- Keeps grass and fingers out of an open, sloping channel that holds a speed controller, and comes off for service.
- Datum: rotor axis, and the arm tube's axis for height; distances run inboard.
- Channel: 28 mm wide outside. Its top edges are level at height 13 from 67 to 57 mm inboard, then climb toward the rotor at 38°.
- M2 threads in both sides, 7 and 33 mm up the slope from that knee and 4.2 mm below the edge. There the edge is relieved 1.1 mm deep over 8.4 mm.
- M2.5 thread in the block under the level part, on the midline, 62.5 mm inboard.
- The motor seat begins 22 mm inboard at height 39; motor leads rise there.
- No load but handling and propeller wash. Mass counts.
- 1,200 a year.

Nothing but air and fingers loads this piece, so thin sheet will do: 0.91 mm aluminium 5052-H32, laser-cut and bent, with no tool of its own.

A level tab 10 mm long lies on the block and takes one M2.5 screw. From the knee the cover climbs 41.5 mm at 38° and ends about 2 mm short of the motor seat, so it lifts off without disturbing the motor.

Four ears, 7 mm wide, fold down outside the channel. They stand 28.2 mm apart inside, 0.1 mm clear of each cheek, and locate the cover sideways. Their bends have an inside radius equal to the sheet and drop into the relieved edges, so the cover lies flat on the channel. Each ear reaches 7 mm down and has a 2.2 mm hole for its M2 screw. Separate ears bend more easily than a full flange, and weigh less.

The part in CadQuery (millimetres):

```python
"""Mount cover."""

import math
import cadquery as cq

CLEAR = {2: 2.2, 2.5: 2.7, 3: 3.2}
BLOCK_X = -67
BLOCK_TOP = 13
BLOCK_SCREW_X = -62.5
RAMP = 38
CHANNEL_W = 28
KNEE_X = -57  # where the cover starts to climb
COVER_T, COVER_L, COVER_EAR_W, COVER_EAR_L, COVER_EAR_AT, COVER_SCREW_DROP = 0.91, 41.5, 7, 7, (7, 33), 4.2
COVER_HALF = CHANNEL_W / 2 + 0.1 - COVER_T

SLOPE = cq.Vector(math.cos(math.radians(RAMP)), 0, math.sin(math.radians(RAMP)))
SLOPE_UP = cq.Vector(-SLOPE.z, 0, SLOPE.x)
ROOF = cq.Plane(origin=(KNEE_X, 0, BLOCK_TOP), xDir=SLOPE, normal=SLOPE_UP)  # the cover's underside


def on(plane, along, above):
    """The x and z of a point along and above a sloping plane."""
    point = plane.toWorldCoords((along, 0, above))
    return point.x, point.z


def cover_ear():
    """An ear below its bend; y counts from the cover's underside."""
    return (
        cq.Sketch()
        .push([(0, -(COVER_EAR_L + COVER_T) / 2)])
        .rect(COVER_EAR_W, COVER_EAR_L - COVER_T)
        .reset()
        .vertices("<Y")
        .fillet(2.5)
        .reset()
        .push([(0, -COVER_SCREW_DROP)])
        .circle(CLEAR[2] / 2, mode="s")
        .reset()
    )


t = COVER_T
inner_knee = (KNEE_X - t * math.tan(math.radians(RAMP / 2)), BLOCK_TOP + t)
cover = (
    cq.Workplane("XZ")
    .polyline([
        (BLOCK_X, BLOCK_TOP),
        (KNEE_X, BLOCK_TOP),
        on(ROOF, COVER_L, 0),
        on(ROOF, COVER_L, t),
        inner_knee,
        (BLOCK_X, BLOCK_TOP + t),
    ])
    .close()
    .extrude(COVER_HALF, both=True)
    .edges(cq.selectors.NearestToPointSelector((KNEE_X, 0, BLOCK_TOP)))
    .fillet(2 * t)
    .edges(cq.selectors.NearestToPointSelector((inner_knee[0], 0, inner_knee[1])))
    .fillet(t)
)

diagonal = math.sqrt(0.5)
for at in COVER_EAR_AT:
    # the bend
    bend = (
        cq.Workplane(cq.Plane(origin=ROOF.toWorldCoords((at, COVER_HALF, -t)), xDir=(0, 1, 0), normal=SLOPE))
        .moveTo(t, 0)
        .lineTo(2 * t, 0)
        .threePointArc((2 * t * diagonal, 2 * t * diagonal), (0, 2 * t))
        .lineTo(0, t)
        .threePointArc((t * diagonal, t * diagonal), (t, 0))
        .close()
        .extrude(COVER_EAR_W / 2, both=True)
    )
    # the ear
    ear = (
        cq.Workplane(cq.Plane(origin=ROOF.toWorldCoords((at, COVER_HALF + 1.5 * t, 0)), xDir=SLOPE, normal=(0, -1, 0)))
        .placeSketch(cover_ear())
        .extrude(t / 2, both=True)
        .union(bend)
    )
    cover = cover.union(ear).union(ear.mirror("XZ"))

result = (
    cover.copyWorkplane(cq.Workplane("XY", origin=(0, 0, BLOCK_TOP + t)))
    .pushPoints([(BLOCK_SCREW_X, 0)])
    .hole(CLEAR[2.5])
)
```
